Four coreless motors drive the rotors of a toy quadcopter, and each needs a small gear on its 1 mm knurled shaft, which stands 3.7 mm above the motor's face; that makes 800,000 a year. It meshes dry with a wheel of 31 teeth, module 0.3, 20° pressure angle, profile shift −0.25 and teeth thinned by 0.08 mm, whose axis is 6.3 mm away, give or take 0.14 mm, and whose teeth lie 1.25 to 3.45 mm above the motor's face and float 0.25 mm up and 0.05 mm down. Peak torque is 1.1 mN·m and top speed about 47,000 rpm; the motor's bearing boss rises 0.5 mm, propeller blades pass 5.5 mm above the face, and the housing leaves a radius of 2.9 mm.

The centre distance fixes 11 teeth: 0.3 × (31 + 11)/2 = 6.3 mm. A profile shift of +0.25 balances the wheel's and thickens the roots of so small a gear. Tooth force is only 1.1/1.65 = 0.67 N, so moulded PA6 is strong enough, and it runs dry.

I thin the teeth by 0.04 mm, which makes 0.12 mm of backlash with the wheel. Centres 0.14 mm too close use up 2 × 0.14 × tan 20° = 0.10 mm, so the mesh still turns.

The gear is 3.4 mm long and covers the wheel's teeth through all their float. Its 0.95 mm bore presses on the shaft. It is blind and 2.7 mm deep, so it stops on the shaft's end and sets its own height, 0.5 mm clear of the motor's boss.

CAD program (build123d, mm):

```python
"""Pinion. Its open end lies at z = 0, which is 1 mm above the motor's face; MOTOR_Z, MOTOR_TOP and PINION_Z are heights above the ground on which the quadcopter stands."""

import math
from functools import cache
from build123d import *

SIDES = (1, -1)
MODULE = 0.3
PINION_TEETH = 11
SHIFT = 0.25
DEDENDUM = 1.55
PINION_THINNING = 0.04
MOTOR_L = 20
MOTOR_Z = 8
MOTOR_SHAFT_D = 1
MOTOR_SHAFT_L = 3.7
MOTOR_TOP = MOTOR_Z + MOTOR_L
PINION_BORE = MOTOR_SHAFT_D - 0.05
PINION_Z = 29
PINION_W = 3.4


def polar(r, angle):
    return r * math.cos(math.radians(angle)), r * math.sin(math.radians(angle))


def turned(profile, arc=360):
    """A profile of (r, z) revolved about z, evenly to both sides of +x."""
    with BuildPart() as p:
        with BuildSketch(Plane.XZ.rotated((0, 0, -arc / 2 if arc < 360 else 0))):
            Polygon(*profile, align=None)
        revolve(axis=Axis.Z, revolution_arc=arc)
    return p.part


def gear_outline(teeth, shift, thinning):
    """Involute teeth at 20 degrees, one of them on +x; radial flanks and a round root leave room for the other wheel's tips."""
    pitch, pressure = MODULE * teeth / 2, math.radians(20)
    base, root, tip = pitch * math.cos(pressure), pitch + MODULE * (shift - DEDENDUM), pitch + MODULE * (shift + 1)
    thick = MODULE * (math.pi / 2 + 2 * shift * math.tan(pressure)) - thinning

    def half_angle(r):
        roll = math.acos(min(base / r, 1))
        return math.degrees(thick / (2 * pitch) + math.tan(pressure) - pressure - math.tan(roll) + roll)

    foot = root + 0.3 * MODULE
    start = max(base, foot + 0.03)
    radii = [start + (tip - start) * k / 3 for k in range(4)]
    with BuildSketch() as s:
        with BuildLine():
            for k in range(teeth):
                at, step = 360 * k / teeth, 360 / teeth
                for way in SIDES:
                    Spline(*[polar(r, at + way * half_angle(r)) for r in radii])
                    Line(*[polar(r, at + way * half_angle(start)) for r in (foot, start)])
                Line(*[polar(tip, at + way * half_angle(tip)) for way in SIDES])
                ThreePointArc(polar(foot, at + half_angle(start)), polar(root, at + step / 2), polar(foot, at + step - half_angle(start)))
        make_face()
    return s.sketch


def hub_bore(d, length, lead=0.2):
    return turned([(0, 0), (d / 2 + lead, 0), (d / 2, 0.3), (d / 2, length), (0, length)])


@cache
def make_pinion():
    with BuildPart() as p:
        extrude(gear_outline(PINION_TEETH, SHIFT, PINION_THINNING), amount=PINION_W, dir=(0, 0, 1))
        add(hub_bore(PINION_BORE, MOTOR_TOP + MOTOR_SHAFT_L - PINION_Z), mode=Mode.SUBTRACT)  # blind: it stops on the shaft's end
    return p.part


result = make_pinion()
```
